A satellite antenna stands on the sloping nose of a drone and needs a base between it and the skin.

- Datum: the antenna's axis, where it meets the skin on the centreline, 55 mm behind the nose tip.
- The skin rises aft at about 44° there and is curved across. It has a 14.5 mm hole on the antenna's axis, and a bonded seam runs through it.
- The axis leans 20° forward of vertical.
- Antenna foot: 24 mm across. Its threaded jack is 6.35 mm in diameter and 13 mm long, with a nut 8 mm across flats and 2 mm high; a cable plug must still screw on below the nut.
- The antenna is nutted on before the base goes onto the aircraft, from outside.
- Rain and sun. One per aircraft, 100 a year.

The underside must copy a curved, sloping skin while the top stays square to the antenna. That is a small shape with no flat reference, so it is sintered in PA12 and painted; no tool is needed for 100 a year.

The body is a 24 mm disc, equal to the antenna's foot. It measures 7.5 mm on the axis. Skin and seat differ by 24°, which takes about 5 mm off at the aft edge and still leaves some 2.4 mm there. The underside is cut 0.2 mm clear of the skin for adhesive.

A 14 mm spigot enters the skin's hole and places the seat. Inside it a 12 mm pocket takes the nut under a 3 mm floor. Floor and nut use 5 mm of the jack's barrel, so 8 mm stays free for the cable plug. The jack passes through a 6.5 mm hole. Sintering holds only about 0.3 mm, so the hole can come out at 6.2 mm and stop the jack; it is drilled out to 6.5 mm after painting. A bead of sealant under the antenna's foot keeps rain out of it.

CAD program (build123d, mm):

```python
"""Nose antenna seat. The antenna's jack is nutted into it on the bench; it is then bonded across the seam from outside.

The origin is the middle of the top face, 7.5 mm up the antenna's axis from the datum on the skin; z runs up that axis, x aft."""

import math
from functools import cache
from build123d import *

BOND = 0.1
DRAFT_ANGLE = 2
DRAFT = math.tan(math.radians(DRAFT_ANGLE))
POD_ROWS = [
    (0, 366, 4, 363, 360), (15, 399, 36, 364, 346), (60, 455, 79, 366, 316), (140, 508, 121, 372, 291),
    (260, 548, 157, 387, 277), (400, 558, 175, 406, 271), (560, 544, 180, 430, 270), (720, 530, 184, 457, 271),
    (850, 526, 200, 463, 272), (1050, 527, 198, 458, 273), (1250, 519, 163, 443, 281), (1440, 500, 118, 418, 325),
]
POD_BACK = (0.6, 0.5, 0.22)  # fullness across, fullness upward, lean at the chine
POD_BELLY = (0.62, 0.5, 0.3)
POD_START, POD_END = 6, 1440
STUB_ANTENNAS = {"Nose": (55, 20, 7.5), "Back": (838, 0, 4)}  # x, the lean forward, and the height of the seat
STUB_BASE, STUB_SPIGOT, STUB_POCKET = 24, (14, 4), (12, 3)  # the seat's spigot, and the pocket and floor for the jack's nut
SMA_HOLE = 6.5
FRAMES = [(182, 385), (432, 420), (720, 466.5), (1170, 446)]
WING_X, ROOT_Y, WING_Z = 829, 224, 466
ROOT_CHORD = 446
STUB_FOIL = (0.04, 0.13, 2.6)
STUB_IN = (80, 806, 478, 3.5)  # the stub inside the pod: y, leading edge, chord, added half thickness


def between(rows, x, warp=float):
    """The row at x, on curves that pass through the given rows and never overshoot them."""
    at = [warp(r[0]) for r in rows]
    k = max(0, min(len(rows) - 2, sum(a <= warp(x) for a in at) - 1))
    h = at[k + 1] - at[k]
    t, out = (warp(x) - at[k]) / h, []
    for i in range(1, len(rows[0])):
        p, q, r = ((rows[j + 1][i] - rows[j][i]) / (at[j + 1] - at[j]) for j in (max(k - 1, 0), k, min(k + 1, len(rows) - 2)))
        a, b = (2 * u * v / (u + v) if u * v > 0 else 0 for u, v in ((p, q), (q, r)))
        out.append((1 + 2 * t) * (1 - t) ** 2 * rows[k][i] + t * (1 - t) ** 2 * h * a + t * t * (3 - 2 * t) * rows[k + 1][i] + t * t * (t - 1) * h * b)
    return out


def bezier(poles, t):
    return sum((p * w for p, w in zip(poles, ((1 - t) ** 3, 3 * t * (1 - t) ** 2, 3 * t * t * (1 - t), t ** 3))), Vector())


def spline(points):
    return Edge.make_spline(points, parameters=list(range(len(points))))


def lines(*points):
    return [Edge.make_line(a, b) for a, b in zip(points, points[1:])]


def inward(surface, x, t, depth, way, half=0):
    """The step, in the plane across x, that leads depth under a surface; half: room for a square-edged plate twice that thick."""
    normal = (surface(x + 0.05, t) - surface(x - 0.05, t)).cross(surface(x, t + 1e-4) - surface(x, t - 1e-4)).normalized() * -way
    across = Vector(0, normal.Y, normal.Z)
    return across.normalized() * ((depth + half * abs(normal.X)) / across.length)


def pod_curve(x, way, t):
    """A point of the fuselage's back (way 1) or belly (-1), from the middle (t 0) to the chine (1)."""
    top, wide, chine, belly = between(POD_ROWS, x, lambda v: math.sqrt(max(v, 0)))
    z, (across, up, lean) = (top, POD_BACK) if way > 0 else (belly, POD_BELLY)
    return bezier([Vector(x, 0, z), Vector(x, across * wide, z - way * across * wide * DRAFT),
                   Vector(x, wide - lean * up * abs(z - chine), chine + up * (z - chine)), Vector(x, wide, chine)], t)


def pod_points(x, depth=0, half=0):
    """The back's and the belly's points at x, depth under the skin."""
    stops = [k / 8 for k in range(9)]
    sides = [[pod_curve(x, way, t) for t in stops] for way in (1, -1)]
    if depth:
        steps = [[inward(lambda u, v: pod_curve(u, way, v), x, t, depth, way, half) for t in stops] for way in (1, -1)]
        a, b = steps[0][-1], steps[1][-1]
        turn = a.Y * b.Z - a.Z * b.Y
        corner = Vector(0, a.dot(a) * b.Z - b.dot(b) * a.Z, b.dot(b) * a.Y - a.dot(a) * b.Y) / turn
        for side, step in zip(sides, steps):
            step[0], step[-1] = Vector(0, 0, step[0].Z), corner
            side[:] = [p + s for p, s in zip(side, step)]
    return sides


@cache
def pod_body(depth=0, start=POD_START, end=POD_END, count=46):
    """The right half of the pod without its wing stub, through sections that crowd at both ends; one that falls close to a frame is moved onto it."""
    wires = []
    for k in range(count + 1):
        x = (start ** 0.5 + (end ** 0.5 - start ** 0.5) * (k / count - 0.14 * math.sin(2 * math.pi * k / count))) ** 2
        back, belly = pod_points(next((at for at, _ in FRAMES if abs(at - x) < 0.02 * at), x), depth)
        wires.append(Wire([spline(back), spline(belly[::-1]), *lines(belly[0], back[0])]))
    return Solid.make_loft(wires)


def foil_height(u, way, chord, foil, extra=0):
    """The upper (way 1) or lower (-1) face of a four-digit NACA section with a blunt trailing edge, at the share u of its chord."""
    camber, thick, edge = foil
    mean = camber * (u * (0.8 - u) / 0.16 if u < 0.4 else (0.2 + 0.8 * u - u * u) / 0.36)
    half = 5 * thick * (0.2969 * u ** 0.5 - 0.126 * u - 0.3516 * u ** 2 + 0.2843 * u ** 3 - 0.1036 * u ** 4)
    return chord * (mean + way * half) + way * (edge * u + extra * u ** 0.25)


def stub_section(y):
    """Leading edge, chord and added thickness of the wing stub at y."""
    share = (ROOT_Y - y) / (ROOT_Y - STUB_IN[0])
    return WING_X + (STUB_IN[1] - WING_X) * share, ROOT_CHORD + (STUB_IN[2] - ROOT_CHORD) * share, STUB_IN[3] * share


def deck_height(x, y):
    """Height of the fuselage's back or its wing stub, whichever is higher."""
    low, high = 0, 1
    for _ in range(40):
        t = (low + high) / 2
        low, high = (t, high) if pod_curve(x, 1, t).Y < y else (low, t)
    nose, chord, extra = stub_section(y)
    on_stub = y > STUB_IN[0] and nose < x < nose + chord
    return max(pod_curve(x, 1, t).Z, WING_Z + foil_height((x - nose) / chord, 1, chord, STUB_FOIL, extra) if on_stub else 0)


def sided(part, side):
    return part if side > 0 else mirror(part, Plane.XZ)


DOWN = (Align.CENTER, Align.CENTER, Align.MAX)


def stub_place(name):
    """The top of a stub antenna's seat."""
    x, lean, high = STUB_ANTENNAS[name]
    return Pos(x, 0, deck_height(x, 0)) * Rot(0, -lean, 0) * Pos(0, 0, high)


name = "Nose"

(x, _, high), (spigot, deep), (pocket, floor), place = STUB_ANTENNAS[name], STUB_SPIGOT, STUB_POCKET, stub_place(name)
halves = [place.inverse() * sided(pod_body(-2 * BOND, x - STUB_BASE, x + STUB_BASE, 8), side).solid() for side in (1, -1)]
with BuildPart() as seat:
    Cylinder(STUB_BASE / 2, 2 * high + deep, align=DOWN, rotation=(0, 0, 45))
    add(halves, mode=Mode.SUBTRACT)
    Cylinder(spigot / 2, high + deep, align=DOWN, rotation=(0, 0, 45))
    with Locations((0, 0, -floor)):
        Cylinder(pocket / 2, high + deep, align=DOWN, mode=Mode.SUBTRACT)
    Hole(SMA_HOLE / 2)

result = seat.part
```
